Spacer between a hot motor and its encoder: it must hold back heat, centre both sides and close the joint to IP65. 5,000 a year. Heights run from the motor's rear face, on the shaft axis.

- Motor side: bore 33; face up to 110 °C, an octagon 108 across flats.
- Encoder side, at 10: a frame with a pilot 28 across and 3 long, and a cover with a bore of 93.
- A flat gasket, squeezed to 1.2, lies on each side, between 0 and 1.2 and between 8.8 and 10.
- M4 screws: four for the cover at (±38.5, ±43); three for the frame on a 76 circle at 60°, 180° and 290°. Each runs in a steel sleeve, 6 across and 10 long, which takes its clamping load.
- A coupling, 14 across, turns in the middle.
- Stay within 112 across flats.

Holding back heat at 110 °C calls for a stiff plastic: PPS with 40% glass, injection moulded. The steel sleeves carry the screws, so the plastic cannot creep under load and loosen them.

The body is a shallow octagonal tray, 7.6 mm high, which leaves 1.2 mm for the gasket on each side. Floor and walls are 2.5 mm; the open tray saves plastic, cools evenly in the mould and leaves air as a further barrier.

A central collar does the centring. It is 32.9 mm outside, reaches 2 mm into the motor's bore, and takes the frame's pilot in a bore of just over 28 mm. A round lip, 92.3 mm across, rises 2 mm above the cover's face and centres the cover.

Seven bosses hold the sleeves in slightly tapered holes, about 6.2 to 6.4 mm. Outer walls and bosses have 1° of draft, and corners at the floor are rounded by 0.6 mm.

The part in build123d (millimetres):

```python
"""Encoder base. A heat barrier between the motor and the encoder.

z runs along the shaft toward the encoder; the motor's rear face, height 0 in the brief, lies at z = 165.
"""

import math
from build123d import *

MOULD_DRAFT = 1
LEAD_IN = 0.5
GASKET_GAP = 1.2
NOTCH_ACROSS = 126
REAR_END_Z = 165
OCTAGON = 108
BASE_PILOT_D = 33
BASE_Z = REAR_END_Z + GASKET_GAP
COVER_Z = 175
COVER_X = 38.5
COVER_Y = 43
CUP_D = 99
CUP_WALL = 3
BASE_WALL = 2.5
COVER_BOSS_D = 10
FRAME_BOSS_D = 9
LIMITER = (4.3, 6, COVER_Z - REAR_END_Z)  # steel sleeves that carry the screws' load past the plastic base
FRAME_Z = COVER_Z
FRAME_PILOT_D = 28
FRAME_PCD = 76
FRAME_ANGLES = (60, 180, 290)


def turn(point, degrees):
    """A point (x, y), or a corner (x, y, radius), turned about the origin."""
    c, s = math.cos(math.radians(degrees)), math.sin(math.radians(degrees))
    return (point[0] * c - point[1] * s, point[0] * s + point[1] * c, *point[2:])


def square_of(x, y, centre=0):
    return [(centre + x, y), (centre - x, y), (centre - x, -y), (centre + x, -y)]


def mirrored(corners, sx, sy):
    return [(sx * x, sy * y, *r) for x, y, *r in corners[::-1]]


def all_round(quarter):
    """The corners of an outline that is symmetric about both axes, from those of its first quarter."""
    half = quarter + mirrored([c for c in quarter if c[0]], -1, 1)
    return half + mirrored([c for c in half if c[1]], 1, -1)


def outline(corners, plane=Plane.XY):
    """A sketch through corners (x, y) or (x, y, radius)."""
    points, bends = [Vector(c[0], c[1]) for c in corners], []
    for k, (p, c) in enumerate(zip(points, corners)):
        if len(c) < 3:
            bends.append((p, None, p))
            continue
        a, b = (points[k - 1] - p).normalized(), (points[(k + 1) % len(points)] - p).normalized()
        half = math.acos(a.dot(b)) / 2
        leg = c[2] / math.tan(half)
        bends.append((p + a * leg, p + (a + b).normalized() * (c[2] / math.sin(half) - c[2]), p + b * leg))
    with BuildSketch(plane) as sketch:
        with BuildLine():
            for (start, middle, end), following in zip(bends, bends[1:] + bends[:1]):
                if middle is not None:
                    ThreePointArc(start, middle, end)
                if (following[0] - end).length > 1e-6:
                    Line(end, following[0])
        make_face()
        if sketch.sketch_local.face().normal_at().Z < 0:
            add(-sketch.sketch_local.face(), mode=Mode.REPLACE)
    return sketch.sketch


def profile(corners):
    """A half section (r, z), to be revolved about z."""
    return outline(corners, Plane.XZ)


def level(z):
    return Plane.XY.offset(z)


def cones(places, d, z, height, draft):
    """Drafted bosses or core pins, d across at z and narrowing over the height (negative: toward -z)."""
    with BuildPart() as part:
        with BuildSketch(level(z)):
            with Locations(*places):
                Circle(d / 2)
        extrude(amount=height, taper=draft)
    return part.part


def roots(part, z):
    """The inside corners in which walls, ribs and bosses meet the face at z."""
    return part.edges().filter_by_position(Axis.Z, z - 0.01, z + 0.01).filter_by(Plane.XY).filter_by(lambda edge: edge.is_interior)


COVER_SCREWS = square_of(COVER_X, COVER_Y)
FRAME_SCREWS = [turn((FRAME_PCD / 2, 0), angle) for angle in FRAME_ANGLES]


def octagon_corners(flats, diagonal, r):
    cut = diagonal / math.sqrt(2) - flats / 2
    return all_round([(flats / 2, cut, r), (cut, flats / 2, r)])


ENCODER_CORNERS = octagon_corners(OCTAGON, NOTCH_ACROSS, 2)
LIMITER_HOLE = LIMITER[1] + 0.2
BASE_TOP_Z, CUP_BORE = COVER_Z - GASKET_GAP, CUP_D - 2 * CUP_WALL

floor, deep = BASE_Z + BASE_WALL, BASE_TOP_Z - BASE_Z - BASE_WALL
collar, bore, lip = BASE_PILOT_D / 2 - 0.05, FRAME_PILOT_D / 2 + 0.05, CUP_BORE / 2 - 0.35
with BuildPart() as part:
    extrude(outline(ENCODER_CORNERS, level(BASE_Z)), BASE_TOP_Z - BASE_Z, taper=MOULD_DRAFT)
    inside = octagon_corners(OCTAGON - 2 * BASE_WALL, NOTCH_ACROSS - 2 * BASE_WALL, 1.5)
    extrude(outline(inside, level(BASE_TOP_Z)), -deep, taper=MOULD_DRAFT, mode=Mode.SUBTRACT)
    revolve(profile([(lip - 2.2, floor), (lip + 0.15, floor), (lip, COVER_Z + 1.5), (lip - 0.5, COVER_Z + 2), (lip - 2, COVER_Z + 2)]), Axis.Z)  # centres the cover
    add(cones(COVER_SCREWS, COVER_BOSS_D, floor, deep, MOULD_DRAFT))
    add(cones(FRAME_SCREWS, FRAME_BOSS_D, floor, FRAME_Z - floor, MOULD_DRAFT))
    revolve(profile([(0, REAR_END_Z - 2), (collar - LEAD_IN, REAR_END_Z - 2), (collar - 0.04, REAR_END_Z - 1.5), (collar, BASE_Z), (collar, floor), (collar - 0.15, FRAME_Z - 0.5), (0, FRAME_Z - 0.5)]), Axis.Z)
    fillet(roots(part, floor), 0.6)
    add(cones([(0, 0)], 2 * bore + 0.1, FRAME_Z, REAR_END_Z - 2 - FRAME_Z, MOULD_DRAFT / 1.5), mode=Mode.SUBTRACT)
    add(cones(COVER_SCREWS + FRAME_SCREWS, LIMITER_HOLE + 0.2, FRAME_Z, REAR_END_Z - FRAME_Z, MOULD_DRAFT / 1.5), mode=Mode.SUBTRACT)

result = part.part
```
